A torch and its slides stand on a round post at the front edge of a welding carriage, and this part grips the post's foot. The post wears a slit insulating sleeve, 27 mm outside and 21 tall, that stands level with the deck's top. Its axis is exactly over the deck's front edge, so half of it has no deck below. Measured from that axis, the deck has M6 threads 25 mm back, at 10 mm left and 18 mm right. The welder must be able to swivel the post and fix it again with one hand key. A 2 kg torch hangs up to 130 mm to the side, a moment of 2.6 N m, and the slides add about 1.6 kg; spatter lands on everything. The yearly need is 400.

With deck only behind the axis, the part is a ring with a foot that runs 33 mm back over the two M6 threads. It is milled from 6061 plate, 20 mm high, so the sleeve stands 1 mm proud and the post's shoulder never touches the clamp.

A set screw would dent the sleeve. A slit ring squeezes it all round instead, and the post with it. The ring has 5 mm of wall outside the 27 mm bore and one 2 mm slit at the right. An M8 screw crosses the slit, 20.5 mm from the axis, where its 9 mm clearance hole leaves 2.5 mm to the bore. Its thread is 15.5 mm long, almost twice the diameter, because it is loosened often and runs in aluminium.

The screw enters from the front, where a key reaches it. The M6 heads are sunk 6 mm.

The model, in FreeCAD:

```python
"""Post clamp."""

import math
import FreeCAD as App
import Part
from FreeCAD import Vector

PITCH = {3: 0.5, 4: 0.7, 5: 0.8, 6: 1.0, 8: 1.25, 10: 1.5}  # ISO metric coarse
TAP_DRILL = {3: 2.5, 4: 3.3, 5: 4.2, 6: 5.0, 8: 6.8}
CLEAR = {3: 3.4, 4: 4.5, 5: 5.5, 6: 6.6, 8: 9.0}
LEAD_IN = 0.5
CLAMP_D, CLAMP_H, CLAMP_LUG, CLAMP_REAR, CLAMP_SLIT, PINCH_X = 37, 20, (27.5, 10.5), 33, 2, 20.5
CLAMP_SCREWS, CLAMP_SINK = [(-10, 25), (18, 25)], (11, 6)
SLEEVE_D = 27
Y = Vector(0, 1, 0)
Z = Vector(0, 0, 1)


def tan(degrees):
    return math.tan(math.radians(degrees))


def bore(d, depth, origin, direction):
    return Part.makeCylinder(d / 2, depth, origin, direction)


def drilled(d, depth, origin, direction):
    """A blind hole that ends in the point of a 118 degree drill."""
    point = Part.makeCone(d / 2, 0, d / 2 / tan(59), origin + direction * depth, direction)
    return bore(d, depth, origin, direction).fuse(point)


def drill_depth(m, thread):
    return thread + 2.5 * PITCH[m]


def tapped(m, thread, origin, direction):
    hole = drilled(TAP_DRILL[m], drill_depth(m, thread), origin, direction)
    return hole.fuse(bore(m, thread, origin, direction))


PINCH_SEAT, PINCH_THREAD = 14, 16


def post_clamp_outline():
    r = CLAMP_D / 2
    right, front = CLAMP_LUG[0], -CLAMP_LUG[1]
    corner = 1
    mid = corner * (1 - math.sqrt(0.5))

    # room for the cutter
    relief = 5
    center = Vector(math.sqrt((r + relief) ** 2 - (front - relief) ** 2), front - relief, 0)
    on_circle = center * (r / (r + relief))
    on_lug = center + Vector(0, relief, 0)
    angle = (math.pi / 2 + math.atan2(-center.y, -center.x)) / 2
    on_relief = center + Vector(math.cos(angle), math.sin(angle), 0) * relief

    p1 = Vector(right - corner, front, 0)
    p2 = Vector(right, front + corner, 0)
    p3 = Vector(right, CLAMP_REAR - corner, 0)
    p4 = Vector(right - corner, CLAMP_REAR, 0)
    p5 = Vector(-r + corner, CLAMP_REAR, 0)
    p6 = Vector(-r, CLAMP_REAR - corner, 0)
    p7 = Vector(-r, 0, 0)
    edges = [
        Part.Arc(p7, Vector(0, -r, 0), on_circle),
        Part.Arc(on_circle, on_relief, on_lug),
        Part.LineSegment(on_lug, p1),
        Part.Arc(p1, Vector(right - mid, front + mid, 0), p2),
        Part.LineSegment(p2, p3),
        Part.Arc(p3, Vector(right - mid, CLAMP_REAR - mid, 0), p4),
        Part.LineSegment(p4, p5),
        Part.Arc(p5, Vector(-r + mid, CLAMP_REAR - mid, 0), p6),
        Part.LineSegment(p6, p7),
    ]
    return Part.Face(Part.Wire([e.toShape() for e in edges]))


clamp = post_clamp_outline().extrude(Z * CLAMP_H)
clamp = clamp.cut(Part.makeCylinder(SLEEVE_D / 2, CLAMP_H))
rim = [
    e for e in clamp.Edges
    if isinstance(e.Curve, Part.Circle)
    and abs(e.Curve.Radius - SLEEVE_D / 2) < 1e-3
    and (e.Curve.Center - Z * CLAMP_H).Length < 1e-3
]
clamp = clamp.makeChamfer(LEAD_IN, rim)
clamp = clamp.cut(Part.makeBox(CLAMP_D, CLAMP_SLIT, CLAMP_H, Vector(0, -CLAMP_SLIT / 2, 0)))

pinch = Vector(PINCH_X, -CLAMP_LUG[1], CLAMP_H / 2)
clamp = clamp.cut(Part.makeCylinder(PINCH_SEAT / 2, CLAMP_D, pinch, -Y))
clamp = clamp.cut(bore(CLEAR[8], CLAMP_LUG[1], pinch, Y))
clamp = clamp.cut(tapped(8, CLAMP_LUG[1] + PINCH_THREAD + 0.5, pinch, Y))

for x, y in CLAMP_SCREWS:
    top = Vector(x, y, CLAMP_H)
    clamp = clamp.cut(bore(CLEAR[6], CLAMP_H, top, -Z))
    clamp = clamp.cut(bore(CLAMP_SINK[0], CLAMP_SINK[1], top, -Z))

result = clamp.removeSplitter()
Part.show(result)
```
